- Joins a lamp's lower tube to the knuckle at each of its ends; one design serves both, so 60,000 a year.
- Datum: joint axis and seam; z is positive into this part.
- The mating drum is 32 mm across and hollow, 24 mm wide and 6.5 mm deep. Its 45 degree radial teeth lie between radii 13.3 and 15.1, with gaps at every 6 degrees from this part's neck.
- Its 8 mm post reaches z = 7. A rib on the post, of radius 5.75, reaches z = 4.5 and sweeps from 10.5 to 169.5 degrees off this part's neck; it must be stopped there.
- Its guard lip, between radii 12 and 12.9, reaches z = 2.2.
- A hand key with an M4 screw and a 9 mm spring washer bears on the outer face.
- The M10x1 tube is centred on the seam and ends 23 mm from the axis; an M3 set screw meets its flat at 27.2 mm.
- A 4.5 mm cable sleeve passes round the axis.
- 3 N m, also against the stops; bright finish.

The two jobs at the centre are to guide the post and to end the travel without touching the cable. A 14 mm hub does both. Its 8.25 mm socket is 7.5 mm deep from the seam, so the post never bottoms and the teeth close fully.

Beside the socket, a pocket of radius 6 runs from 10 to 170 degrees. Its outer wall, about 1 mm thick, shuts the rib off from the cable. With the joint slack by 0.7 mm, 3 N m on the rib gives about 612 N / (1.6 x 4.8 mm) = 80 MPa, which zinc bears.

Around the hub, a 24 mm hollow leaves about 5 mm for the sleeve. A rebate of radius 13.2 takes the lip with 0.3 mm of play.

The part is die cast in zinc with its teeth, then drilled, tapped and chrome plated. A 16 mm boss stands proud of the dished face and gives the washer a flat seat round a 4.3 mm hole.

The model, in FreeCAD:

```python
"""Key half."""

import math
import FreeCAD as App
import Part
from FreeCAD import Vector

THREAD = 10
FINE = 1
BREAK = 0.3
DRUM_D, DRUM_H, DRUM_EDGE, SEAM, DRAFT = 32, 9, 1.3, 0.2, 2
DISH_D, DISH_DEEP, BOSS_D, BOSS_H = 22, 0.7, 16, 9.8
NECK_L, ROOT_D, WAIST_D, WAIST_X, BEAD_D, BEAD_X, BEAD_W, COLLAR_D = 30, 15, 13, 19.5, 20, 25.5, 1.6, 19
SADDLE_GAP = 0.3  # between a neck and the other half's rim
ROOM_D, FLOOR = 24, 6.5
LIP_T = 0.9
LIP_H = 2.2
LIP_PLAY = 0.3
TEETH, TOOTH_IN, TOOTH_OUT, TOOTH_ROOT, TOOTH_TIP_R, FLANK = 60, 13.3, 15.1, 0.45, 0.15, 45  # radial locking teeth on both rims
TOOTH_STEP, TOOTH_FREE = 360 / TEETH, 18  # degrees from tooth to tooth, and left bare each side of the neck
POST_D, SOCKET_PLAY, HUB_D, HUB_Z, SOCKET_Z = 8, 0.25, 14, -1, 7.5  # axle
POCKET = (10, 170)
POCKET_R = 6
POCKET_Z = 5
PASSAGE_D, PASSAGE_SLANT, PASSAGE_L, PASSAGE_Z = 5, 20, 20, -1.5  # way for the leads
FLARE = (13.5, 2), (11, 4.3)  # corners of its mouth
BEVEL_D, BEVEL_NECK, BEVEL_X, BEVEL_Z, BEVEL_END = 6, 3, 11.8, 2.6, 5.8  # 45 degree bevel round that mouth
SILL_R, FUNNEL_D, FUNNEL_L = 0.4, 6, 12.6  # the bevel's edge as tumbled, and the lead-in at the passage's other end
NECK_CORE = 8.6
CORE_PAST = 8.5
NECK_TAP = 8.5
NECK_DRILL = 10
GRUB = 3
GRUB_X = 27.2
PIVOT_CLEAR = 4.3  # M4
SLOPE = math.tan(math.radians(DRAFT))
SLANT = App.Placement(
    Vector(NECK_L, 0, PASSAGE_Z), App.Rotation(Vector(0, 1, 0), 90 + PASSAGE_SLANT)
)  # z runs outward along the leads' passage


def placed(shape, placement):
    shape.Placement = placement
    return shape


def polygon(*points, rounded=(), radius=0):
    """A closed outline in x and z, with a fillet at each of the rounded corners."""
    corners = [Vector(x, 0, z) for x, z in points]
    runs = []
    for i, corner in enumerate(corners):
        if points[i] not in rounded:
            runs.append((corner,))
            continue
        a = (corners[i - 1] - corner).normalize()
        b = (corners[(i + 1) % len(corners)] - corner).normalize()
        half_angle = a.getAngle(b) / 2
        length = radius / math.tan(half_angle)
        middle = corner + (a + b).normalize() * (radius / math.sin(half_angle) - radius)
        runs.append((corner + a * length, middle, corner + b * length))
    edges = []
    for before, run in zip(runs[-1:] + runs[:-1], runs):
        edges.append(Part.LineSegment(before[-1], run[0]).toShape())
        if len(run) == 3:
            edges.append(Part.Arc(*run).toShape())
    return Part.Wire(edges)


def turned(profile):
    """A profile in x and z, revolved about the z axis."""
    return Part.Face(profile).revolve(Vector(0, 0, 0), Vector(0, 0, 1), 360)


def drilled_hole(d, depth):
    """A blind hole from z = 0 down, with the drill's point."""
    return turned(polygon((0, 0), (0, -depth - d / 2 / math.tan(math.radians(59))), (d / 2, -depth), (d / 2, 0)))


def tapped_hole(d, pitch, tap, drill):
    thread = turned(polygon((0, 0), (0, -tap), (d / 2, -tap), (d / 2, -BREAK), (d / 2 + BREAK, 0)))
    return drilled_hole(d - pitch, drill).fuse(thread)


def saddle():
    """The room under a neck in which the other half's rim turns."""
    r = DRUM_D / 2 + SADDLE_GAP
    return turned(polygon((0, -DRUM_H), (r + DRUM_H * SLOPE / 2, -DRUM_H), (r - SEAM * SLOPE / 2, SEAM), (0, SEAM)))


def room_outline(z):
    """The drafted outline of the hollow at that height: a circle with the flared mouth, its corners rounded."""
    r, inset, blend = ROOM_D / 2, z * SLOPE, 1.5
    corner = Vector(FLARE[0][0], FLARE[0][1], 0)
    side = (Vector(FLARE[1][0], FLARE[1][1], 0) - corner).normalize()
    out = Vector(side.y, -side.x, 0)
    reach = corner.dot(out)

    # centres of the roundings at the mouth's corner and where its side meets the circle
    tip_x = corner.x - blend
    tip = Vector(tip_x, (reach - blend - tip_x * out.x) / out.y, 0)
    nook = out * (reach + blend) - side * math.sqrt((r + blend) ** 2 - (reach + blend) ** 2)
    ray = nook * (1 / (r + blend))

    a = tip + Vector(blend - inset, 0, 0)
    ab = tip + (Vector(1, 0, 0) + out).normalize() * (blend - inset)
    b = tip + out * (blend - inset)
    c = nook - out * (blend + inset)
    cd = nook - (out + ray).normalize() * (blend + inset)
    d = ray * (r - inset)
    a2, ab2, b2, c2, cd2, d2 = [Vector(p.x, -p.y, 0) for p in (a, ab, b, c, cd, d)]
    curves = [
        Part.LineSegment(a2, a),
        Part.Arc(a, ab, b),
        Part.LineSegment(b, c),
        Part.Arc(c, cd, d),
        Part.Arc(d, Vector(inset - r, 0, 0), d2),
        Part.Arc(d2, cd2, c2),
        Part.LineSegment(c2, b2),
        Part.Arc(b2, ab2, a2),
    ]
    return Part.Wire([curve.toShape() for curve in curves]).translated(Vector(0, 0, z))


def drum_room():
    """The hollow in a half, with the recess of the teeth and the flared mouth of the leads' passage."""
    room = Part.makeLoft([room_outline(0), room_outline(FLOOR)], True, True)
    floor = max(room.Faces, key=lambda face: face.CenterOfMass.z)
    return room.makeFillet(0.5, floor.Edges).fuse(Part.makeCylinder(TOOTH_OUT + 0.2, TOOTH_ROOT))


def neck_core():
    """The cored lead of the neck's thread; its floor is square to the slanting drill."""
    cone = Part.makeCone(
        NECK_CORE / 2, NECK_CORE / 2 - NECK_L / 2 * SLOPE, NECK_L / 2, Vector(NECK_L, 0, 0), Vector(-1, 0, 0)
    )
    outward = placed(Part.makeBox(2 * NECK_L, 2 * NECK_L, NECK_L, Vector(-NECK_L, -NECK_L, -CORE_PAST)), SLANT)
    core = cone.common(outward)
    floor = min(core.Faces, key=lambda face: face.CenterOfMass.x)
    return core.makeFillet(0.5, floor.Edges)


def teeth(phase):
    """Radial V teeth with round tips, one of them at that angle from the neck. At z = 0 teeth and gaps are equally wide."""
    first, count = TOOTH_FREE + (phase - TOOTH_FREE) % TOOTH_STEP, round((360 - 2 * TOOTH_FREE) / TOOTH_STEP)
    slope = math.tan(math.radians(FLANK))
    sections = []
    for r in (TOOTH_IN, TOOTH_OUT):
        peak = r * math.tan(math.radians(TOOTH_STEP / 4)) / slope
        foot = (peak + TOOTH_ROOT) * slope
        section = polygon(
            (0, -peak), (foot, TOOTH_ROOT), (-foot, TOOTH_ROOT), rounded=[(0, -peak)], radius=TOOTH_TIP_R
        )
        sections.append(placed(section, App.Placement(Vector(r, 0, 0), App.Rotation(Vector(0, 0, 1), 90))))
    tooth = Part.makeLoft(sections, True, True)
    return [tooth.rotated(Vector(0, 0, 0), Vector(0, 0, 1), first + k * TOOTH_STEP) for k in range(count)]


def lip_room():
    """The key half's rebate for the lip. Its shoulder slopes, and pushes the leads' sleeve back as the halves close."""
    r, top = ROOM_D / 2 + LIP_T + LIP_PLAY, LIP_H + 2 * LIP_PLAY
    return turned(polygon((0, 0), (r, 0), (r - top * SLOPE, top), (r - 2, top + 2), (0, top + 2)))


def mouth_bevel():
    """It takes the edge off the passage's mouth, on the seam's side and both flanks."""
    r, neck = BEVEL_D / 2, BEVEL_NECK / 2
    low = BEVEL_Z - (r - neck)
    bevel = turned(polygon((0, low), (neck, low), (r, BEVEL_Z), (r, BEVEL_END), (0, BEVEL_END)))
    # half a turn keeps the closing edge of the round faces off the sill
    return placed(bevel, App.Placement(Vector(BEVEL_X, 0, 0), App.Rotation(Vector(0, 0, 1), 180)))


def half_shell():
    """What all halves share: a hollow drum with a dished face, and a collared neck over the seam."""
    r, root, collar = DRUM_D / 2, ROOM_D / 2, COLLAR_D / 2
    bend = 0.5 * math.sqrt(0.5)
    bead_start, bead_end = Vector(BEAD_X + BEAD_W / 2, collar, 0), Vector(BEAD_X - BEAD_W / 2, collar, 0)
    curves = [
        Part.LineSegment(Vector(r, ROOT_D / 2, 0), Vector(root, ROOT_D / 2, 0)),
        Part.LineSegment(Vector(root, ROOT_D / 2, 0), Vector(root, 0, 0)),
        Part.LineSegment(Vector(root, 0, 0), Vector(NECK_L, 0, 0)),
        Part.LineSegment(Vector(NECK_L, 0, 0), Vector(NECK_L, collar - 0.5, 0)),
        Part.Arc(
            Vector(NECK_L, collar - 0.5, 0),
            Vector(NECK_L - 0.5 + bend, collar - 0.5 + bend, 0),
            Vector(NECK_L - 0.5, collar, 0),
        ),
        Part.LineSegment(Vector(NECK_L - 0.5, collar, 0), bead_start),
        Part.Arc(bead_start, Vector(BEAD_X, BEAD_D / 2, 0), bead_end),
        Part.Arc(bead_end, Vector(WAIST_X, WAIST_D / 2, 0), Vector(r, ROOT_D / 2, 0)),
    ]
    profile = Part.Wire([curve.toShape() for curve in curves])
    neck = Part.Face(profile).revolve(Vector(0, 0, 0), Vector(1, 0, 0), 360)

    dish, edge_r = DRUM_H - DISH_DEEP, r - DRUM_H * SLOPE / 2
    lean = math.atan2(r - edge_r, DRUM_H - SEAM)
    boss = (BOSS_D / 2 - 0.3, BOSS_H)
    drum = polygon(
        (0, SEAM),
        (r, SEAM),
        (edge_r + DRUM_EDGE * math.sin(lean), DRUM_H - DRUM_EDGE * math.cos(lean)),
        (edge_r - DRUM_EDGE, DRUM_H),
        (DISH_D / 2 + 0.4, DRUM_H),
        (DISH_D / 2 - 0.2, dish),
        (BOSS_D / 2, dish),
        boss,
        (0, BOSS_H),
        rounded=[boss],
        radius=1,
    )
    return neck.cut(saddle()).fuse(turned(drum)).cut(drum_room()).cut(neck_core())


def key_casting():
    """The key half as cast: a hub with the socket for the post. The pocket for its rib is shut off from the leads."""
    tip, root = (HUB_D / 2, HUB_Z), (HUB_D / 2 + 0.15, FLOOR)
    hub = polygon(
        (0, HUB_Z),
        tip,
        root,
        (HUB_D / 2 + 1, FLOOR),
        (HUB_D / 2 + 1, FLOOR + 1),
        (0, FLOOR + 1),
        rounded=[tip, root],
        radius=0.6,
    )
    socket_r, pivot_r = (POST_D + SOCKET_PLAY) / 2, PIVOT_CLEAR / 2
    socket = polygon(
        (0, HUB_Z),
        (socket_r + 0.15, HUB_Z),
        (socket_r, SOCKET_Z),
        (pivot_r + 0.1, SOCKET_Z),
        (pivot_r, BOSS_H),
        (0, BOSS_H),
    )
    # the pocket is a drafted disc, kept within a sector whose two sides lean in with the draft
    start, middle, end = [
        Vector(2 * POCKET_R * math.cos(math.radians(a)), 2 * POCKET_R * math.sin(math.radians(a)), 0)
        for a in (POCKET[0], sum(POCKET) / 2, POCKET[1])
    ]
    height, lean = POCKET_Z - HUB_Z, SLOPE / math.cos(math.radians(POCKET[0]))
    sector = Part.Face(Part.makePolygon([Vector(0, 0, 0), start, middle, end, Vector(0, 0, 0)]))
    sector = sector.extrude(Vector(0, height * lean, height)).translated(Vector(0, HUB_Z * lean, HUB_Z))
    disc = Part.makeCone(POCKET_R - HUB_Z * SLOPE, POCKET_R - POCKET_Z * SLOPE, height, Vector(0, 0, HUB_Z))
    pocket = disc.common(sector)

    body = half_shell().cut(lip_room()).fuse(turned(hub)).removeSplitter()
    return body.cut(turned(socket)).cut(pocket).multiFuse(teeth(0))


casting = key_casting()
grub = -1  # toward the half's face (1) or away from it (-1)

half = casting.cut(
    placed(
        tapped_hole(THREAD, FINE, NECK_TAP, NECK_DRILL),
        App.Placement(Vector(NECK_L, 0, 0), App.Rotation(Vector(0, 1, 0), 90)),
    )
)
# the passage slants into its own half, and its wall keeps the leads off the teeth
half = half.cut(placed(drilled_hole(PASSAGE_D, PASSAGE_L), SLANT))
half = half.cut(placed(drilled_hole(FUNNEL_D, FUNNEL_L), SLANT))
half = half.cut(mouth_bevel())
sill = App.BoundBox(
    FLARE[0][0],
    -BEVEL_D / 2,
    BEVEL_Z - (BEVEL_D - BEVEL_NECK) / 2,
    BEVEL_X + BEVEL_D / 2,
    BEVEL_D / 2,
    BEVEL_Z - SILL_R,
)
half = half.makeFillet(
    SILL_R,
    [edge for edge in half.Edges if sill.isInside(edge.CenterOfMass) and not isinstance(edge.Curve, Part.Line)],
)
half = half.cut(Part.makeCylinder(GRUB / 2, BEAD_D, Vector(GRUB_X, 0, 0), Vector(0, 0, grub)))

result = half
Part.show(result)
```
